The pusher motor of a survey drone needs a mount in the tail. The datum is the motor's mounting face, on its axis; forward is toward the nose.

The motor is 49 mm in diameter and fixed by four M4 screws on a 30 mm circle, put in from the front with a long key. Its three phase wires leave forward, 16 mm off the axis and midway between two of these screws. Peak torque is 2 N m and static thrust about 70 N. The base gets warm.

The plastic tail fitting has a socket 54.4 mm in diameter. It starts 2 mm forward of the datum and ends 18 mm forward, at a shoulder with a 48 mm opening. Four M3 x 10 screws hold the outer cowl. They point at the axis 9 mm forward of the datum, at 45° to the vertical, with their heads seated 33.2 mm from the axis. Quantity: 100 a year.

Warm plastic would creep under the motor screws, so the motor gets a metal face. I turn a cup from 6061-T6 bar and drill its holes in a jig; a turned part needs no special tool at 100 a year.

The cup is 54 mm in diameter and 18 long, which fills the socket and rests on its shoulder. The socket covers about 2,700 mm² of its outside for the bond. Thrust of 70 N gives 0.03 MPa, and 2 N m at a 27 mm radius adds a similar shear.

The face is 3 mm thick and takes the four M4 screws. The cup is open toward the nose, so the key reaches their heads. A 12 mm port, 16 mm off the axis, passes the phase wires, and another opens the centre. Sharp edges on the wire port could cut the wires' insulation as the motor shakes, so both are rounded to 0.5 mm.

The 46 mm bore leaves a 4 mm rim, in which each M3 screw engages over seven turns. The cowl screws end 23.2 mm from the axis, just short of the bore, so nothing sticks into the cup.

CAD program (FreeCAD, mm):

```python
"""Firewall. A cup bonded into the tail fitting, against its shoulder. The motor's mounting face is z = 0, and forward is -z;
FIREWALL_Y and COWL_SCREW_Y are counted aft from the drone's nose"""

import math

import FreeCAD as App
import Part
from FreeCAD import Vector

CLEAR_M4 = 4.5
FIREWALL_Y = 1186
FIREWALL_D = 54
FIREWALL_LONG = 18
FIREWALL_T = 3
COWL_SCREW_Y = 1177
PUSHER_PCD = 30
PUSHER_PORT = 16


def ring(d, count, start=0):
    angles = [math.radians(start + 360 * k / count) for k in range(count)]
    return [(d / 2 * math.cos(a), d / 2 * math.sin(a)) for a in angles]


def rod(d, a, b):
    a, b = Vector(*a), Vector(*b)
    return Part.makeCylinder(d / 2, (b - a).Length, a, b - a)


def posts(d, z0, z1, spots=((0, 0),)):
    return [Part.makeCylinder(d / 2, z1 - z0, Vector(x, y, z0)) for x, y in spots]


FIREWALL_BORE, PORT_D, PORT_EDGE_R = 46, 12, 0.5

cup = Part.makeCylinder(FIREWALL_D / 2, FIREWALL_LONG, Vector(0, 0, -FIREWALL_LONG))
rim = [e for e in cup.Edges if abs(e.CenterOfMass.z + FIREWALL_LONG) < 0.01]
cup = cup.makeChamfer(0.5, rim)
cup = cup.cut(posts(FIREWALL_BORE, -FIREWALL_LONG - 1, -FIREWALL_T)[0])

holes = posts(PORT_D, -FIREWALL_T - 1, 1)
holes += posts(CLEAR_M4, -FIREWALL_T - 1, 1, ring(PUSHER_PCD, 4, 45))  # motor face: 4 x M4 on 30
holes += posts(PORT_D, -FIREWALL_T - 1, 1, [(PUSHER_PORT, 0)])
for hole in holes:
    cup = cup.cut(hole)

# both edges of the wire port are rounded, to spare the insulation
port_edges = [e for e in cup.Edges
              if isinstance(e.Curve, Part.Circle) and abs(e.Curve.Center.x - PUSHER_PORT) < 0.01]
cup = cup.makeFillet(PORT_EDGE_R, port_edges)

for x, y in ring(FIREWALL_D + 2, 4, 45):
    cup = cup.cut(rod(3, (0.7 * x, 0.7 * y, COWL_SCREW_Y - FIREWALL_Y), (x, y, COWL_SCREW_Y - FIREWALL_Y)))

result = cup
Part.show(result)
```
